A tray store counts its lifting blades as they pass a proximity sensor. The bracket holds that sensor on the frame's front beam.

- Beam: flat top, 100 mm wide. Two M5 threads lie on its centreline, 24 mm apart along the beam.
- Sensor: M18 x 1, 75 mm long, clamped by two nuts 24 mm across flats. It lies level and points to the rear, square to the beam, with its axis 80 mm above the beam's top and midway between the threads.
- Its face stands 92 mm behind the beam's centreline, 5 mm from the blades' edges.
- The gap is set by the sensor's nuts.
- No load but the sensor and its lead. It mustn't be knocked out of line by hand.
- It must cost little to make in small numbers.
- 12 a year.

Twelve simple brackets a year don't justify bending or welding. A slice of standard 100 x 75 x 8 mm angle, 45 mm wide, already has the right shape. It is sawn and drilled, in S235.

It stands on its short leg. Two 5.5 mm holes there, 24 mm apart, lie 45 mm from the heel, so the upright leg stands 45 mm behind the beam's centreline and still over the beam. The sensor reaches 47 mm further back to its face.

The long leg is 100 mm high and has an 18.5 mm hole at 80 mm. A nut of 24 mm across flats is 28 mm over its corners and ends 6 mm below the top edge. The thread passes the hole freely, and the two nuts clamp the 8 mm leg and set the gap.

At 8 mm the leg is much thicker than the sensor needs, but a knock won't bend it.

The model, in OpenSCAD:

```openscad
/*
Sensor bracket, cut from 100 x 75 x 8 angle; it stands on its short leg.

The origin is the heel, on the beam's top and 45 behind its centreline; x points to the front, y up and z along the beam.
*/

$fn = 96;
eps = 0.01;

BASE_TOP = 410;
TUBE = 100;
COLUMN_D = 150;
CHAIN_Y = 510;
OUTER_Y = CHAIN_Y + COLUMN_D / 2;
BEAM_Y = OUTER_Y + TUBE / 2;
CLEARANCE_5 = 5.5;
FLIGHT_REACH = 100;
FLIGHT_LEG = 75;
FLIGHT_T = 8;
SENSOR = 18;
SENSOR_Z = 490;
SENSOR_Y = 590;
SENSOR_HOLE = SENSOR + 0.5;
SENSOR_BRACKET_W = 45;
SENSOR_BOLT = 12;
SENSOR_BOLT_Y = BEAM_Y - SENSOR_Y;

// Sawn from unequal angle, the short leg along x and the long one along y.
module angle_slice(width) {
    linear_extrude(height = width, center = true) {
        square([FLIGHT_LEG, FLIGHT_T]);
        square([FLIGHT_T, FLIGHT_REACH]);
    }
}

difference() {
    angle_slice(SENSOR_BRACKET_W);
    for (k = [-1, 1])
        translate([SENSOR_BOLT_Y, -eps, k * SENSOR_BOLT])
            rotate([-90, 0, 0])
                cylinder(h = FLIGHT_T + 2 * eps, d = CLEARANCE_5);
    translate([-eps, SENSOR_Z - BASE_TOP, 0])
        rotate([0, 90, 0])
            cylinder(h = FLIGHT_T + 2 * eps, d = SENSOR_HOLE);
}
```
